A film carriage of about 80 kg, its weight centred some 110 mm behind its mounting face, needs a back that joins its 8 mm base plate to three blocks under its top plate, 595 mm higher, and bolts to a lift trolley. From the base plate's top and the mast's centreline, the trolley's M10 threads are at heights 300 and 550 mm, 32 mm to the left and 60 to the right. The blocks sit 127 mm left, 20 right and 170 right; cable clamps with M5 threads go at 97 mm left, heights 75 and 395, and 90 mm right, height 330. Beyond 200 mm to the right the space must stay open for threading film. It runs indoors, 150 a year.

The back is the carriage's spine, so it should be stiff without being heavy. I fold it from 4 mm S235 as a shallow channel, 334 mm wide and 595 mm high, with a 26 mm flange down each side. The flanges stiffen it against bending over its height, and give the base plate a corner to be welded to.

It reaches from 144 mm left to 190 mm right, which takes in all three blocks and leaves the threading side open.

The load on the bolts is small: 80 x 9.81 x 110 / 250 mm gives 345 N on the upper pair. Their four 11 mm holes are cut with the outline, as are three 5.5 mm holes for the clamps. Two bends and one laser program suit this volume, and the part is powder coated after welding.

The part in build123d (millimetres):

```python
"""Carriage back. x points to the rear, y to the right from the mast's centreline, z up; the base plate's top is at z = 55, the mounting face at x = 152."""

import math
from build123d import *

CARRIAGE_BOLTS = [(y, z) for y in (-32, 60) for z in (355, 605)]
BACK_X, BACK_T, BACK_FLANGE = 152, 4, 26
BACK_Y1 = 190  # the back ends short of the space for threading film
CARRIAGE_Y0 = -144
BASE_Z = 55
TOP_Z = 650
MOTOR_LEAD_AT = (171, -97)
BACK_SADDLE_ZS, MOTOR_SADDLE_AT = (450, 130), (90, 385)  # clamps on the back, which keep the leads of motor and trip switches off the film
UP = (0, 0, 1)
REAR = (1, 0, 0)
FRONT = (-1, 0, 0)
RIGHT = (0, 1, 0)
CUT = Mode.SUBTRACT
CLEAR = {3: 3.4, 4: 4.5, 5: 5.5, 6: 6.6, 8: 9, 10: 11, 12: 13}


def at(x, y, z, way=UP, across=None):
    """A place whose z axis points along way."""
    return Plane((x, y, z), x_dir=across or (RIGHT if abs(way[0]) > 0.9 else REAR), z_dir=way).location


def polar(r, angle, centre=(0, 0)):
    return (centre[0] + r * math.cos(math.radians(angle)), centre[1] + r * math.sin(math.radians(angle)))


def barrel(d, z0, z1, *places, mode=Mode.ADD):
    """A cylinder along the z axis of each place."""
    with Locations(*[(p if isinstance(p, Location) else Pos(*p)) * Pos(0, 0, (z0 + z1) / 2) for p in places or [(0, 0)]]):
        Cylinder(d / 2, abs(z1 - z0), mode=mode)


def drill(d, depth, *places):
    barrel(d, -depth, 0, *places, mode=CUT)


def walk(start, heading, t, moves):
    """(point, heading) at the start of a bent sheet's right face and after each move: a flat's length, or (inside radius, angle to the left)."""
    stations = [(Vector(*start), heading)]
    for move in moves:
        p, heading = stations[-1]
        if isinstance(move, tuple):
            centre = p + Vector(*polar(move[0] + t if move[1] > 0 else -move[0], heading + 90))
            stations.append((centre + (p - centre).rotate(Axis.Z, move[1]), heading + move[1]))
        else:
            stations.append((p + Vector(*polar(move, heading)), heading))
    return stations


def strip(start, heading, t, moves):
    """The section of that bent sheet, t thick."""
    stations = walk(start, heading, t, moves)
    rungs = [(p, p + Vector(*polar(t, a + 90))) for p, a in stations]
    edges = [Edge.make_line(*rungs[0]), Edge.make_line(*rungs[-1])]
    for move, (_, a), near, far in zip(moves, stations, rungs, rungs[1:]):
        edges += [Edge.make_tangent_arc(p, polar(1, a), q) if isinstance(move, tuple) else Edge.make_line(p, q) for p, q in zip(near, far)]
    return Face(Wire(edges))


def folded(t, r, *corners):
    """The section of a sheet whose right face runs through these corners, folded to the inside radius r."""
    legs = [Vector(*b) - Vector(*a) for a, b in zip(corners, corners[1:])]
    headings = [math.degrees(math.atan2(v.Y, v.X)) for v in legs]
    turns = [(b - a + 180) % 360 - 180 for a, b in zip(headings, headings[1:])]
    backs = [0, *((r + t if a > 0 else r) * math.tan(math.radians(abs(a) / 2)) for a in turns), 0]
    moves = [m for k, v in enumerate(legs) for m in [v.length - backs[k] - backs[k + 1], *[(r, a) for a in turns[k:k + 1]]]]
    return strip(corners[0], headings[0], t, moves)


BACK_SADDLES = [*[at(BACK_X + BACK_T, MOTOR_LEAD_AT[1], z, REAR) for z in BACK_SADDLE_ZS], at(BACK_X + BACK_T, *MOTOR_SADDLE_AT, REAR, UP)]

tip = BACK_X + BACK_FLANGE
with BuildPart() as back:
    with BuildSketch(Plane.XY.offset(BASE_Z)):
        add(folded(BACK_T, 4, (tip, BACK_Y1), (BACK_X, BACK_Y1), (BACK_X, CARRIAGE_Y0), (tip, CARRIAGE_Y0)))
    extrude(amount=TOP_Z - BASE_Z)
    drill(CLEAR[10], BACK_T, *[at(BACK_X, y, z, FRONT) for y, z in CARRIAGE_BOLTS])
    drill(CLEAR[5], BACK_T, *BACK_SADDLES)

result = back.part
```
